Everything in a small cord winch is located from this plate, which stands between the drum and the gears. With the drum's axis as datum and y up, it holds the outer rings of an 8 × 16 × 5 bearing at (0, 0), fitted from the drum's side, and a 4 × 9 × 4 bearing at (0, 15), fitted from the gears' side; they bear about 300 and 100 N at peak. The drum's case takes M3 screws at (±12, 14.5) and 3 mm dowels at (±16.8, −16), the gear case M3 screws at (15.5, 20) and (−17, −9) and dowels at (−15.5, 20) and (17, −9), and the housing holds the plate by M3 screws into one edge, 21 mm from the axis at y −3 and 5, on the left in one winch and on the right in the other. The housing leaves room from y −19.7 to 30, less its corners, which slope at 45°, the upper ones from (±21, 21.2) to (±12.2, 30) and the lower ones from (±21, −17.2) to (±18.5, −19.7), and 40 plates are needed a year.

Gear centres of 15 mm have to hold under load, so I mill the plate from 6061-T6 rather than print it. Its thickness is 6 mm: the large seat is 5 deep and leaves a 1 mm shoulder, and the small one is 4 deep and leaves 2. They open on opposite faces, so the plate is milled from both sides. The seats' radii, 8 and 4.5 mm, leave a 2.5 mm web between them.

Both seats are press fits, about 0.01 mm tight, so the rings need no other retention. An M3 thread in the middle of the 6 mm edge has 1.5 mm of metal on either side. I tap both edges, 7 mm deep, so that one plate serves left and right winches. The gear case's screws are countersunk, which keeps their heads out of the drum case's way. The outline narrows at the top, and its lower corners are cut off, to follow the housing.

The model, in build123d:

```python
"""Bearing plate."""

from build123d import *

MODULE = 0.5
INPUT_TEETH = 17
WHEEL_TEETH = 43
SPOOL_BEARING, IDLER_BEARING = (8, 16, 5), (4, 9, 4)  # 688 and 684: bore, outside, width
SEAT_FIT = 0.01  # N7; the journals are ground to js5
BEARING_PLATE_T = 6
SLIP = 0.02
CASE_SCREWS = [(12, 14.5), (-12, 14.5)]
CASE_DOWELS = [(16.8, -16), (-16.8, -16)]
GEAR_SCREWS, GEAR_DOWELS = [(15.5, 20), (-17, -9)], [(-15.5, 20), (17, -9)]
FRAME_HALF, FRAME_DROP, FRAME_HOLES = 21, 19.5, (-3, 5)
M3_CLEAR = 3.4
M3_CORE = 2.5
M3_SINK = 6.72
DOWEL_D = 3
GEAR_CENTRES = MODULE * (INPUT_TEETH + WHEEL_TEETH) / 2
TOP = (Align.CENTER, Align.CENTER, Align.MAX)
LEAD_IN = 0.3
SPOOL_LIP_D = 14
IDLER_LIP_D = 7


def bearing_seat(diameter, depth, lip, play=-SEAT_FIT):
    """A cutter for a seat that goes down from z = 0, with its lead-in and the hole through the shoulder."""
    with BuildPart() as seat:
        with BuildSketch(Plane.XZ):
            r = (diameter + play) / 2
            Polygon((0, 0), (r + LEAD_IN, 0), (r, -LEAD_IN), (r, -depth), (lip / 2, -depth), (lip / 2, -depth - 4), (0, -depth - 4), align=None)
        revolve(axis=Axis.Z)
    return seat.part


def bearing_plate_outline():
    side = [(FRAME_HALF - 2.6, -FRAME_DROP), (FRAME_HALF, 2.6 - FRAME_DROP), (FRAME_HALF, 20.5), (12.5, 29)]
    with BuildSketch() as outline:
        Polygon(*side, *((-x, y) for x, y in side[::-1]), align=None)
        fillet(outline.vertices(), 3)
    return outline.face()


FRAME_THREAD = 7

outline, spool, idler = bearing_plate_outline(), bearing_seat(*SPOOL_BEARING[1:], SPOOL_LIP_D), bearing_seat(*IDLER_BEARING[1:], IDLER_LIP_D)
with BuildPart() as plate:
    extrude(outline, amount=BEARING_PLATE_T, dir=(0, 0, 1))
    add([Rot(180, 0, 0) * spool, Pos(0, GEAR_CENTRES, BEARING_PLATE_T) * idler], mode=Mode.SUBTRACT)
    with Locations([Location((x, y, 0), (180, 0, 0)) for x, y in GEAR_SCREWS]):
        CounterSinkHole(M3_CLEAR / 2, M3_SINK / 2, counter_sink_angle=90)
    with Locations(CASE_SCREWS):
        Hole(1.5)
    with Locations(CASE_DOWELS + GEAR_DOWELS):
        Hole((DOWEL_D + SLIP) / 2)
    with Locations([Location((side * FRAME_HALF, y, BEARING_PLATE_T / 2), (0, side * 90, 0)) for side in (-1, 1) for y in FRAME_HOLES]):
        Cylinder(1.5, FRAME_THREAD, align=TOP, mode=Mode.SUBTRACT)
        Cylinder(M3_CORE / 2, FRAME_THREAD + 1, align=TOP, mode=Mode.SUBTRACT)

result = plate.part
```
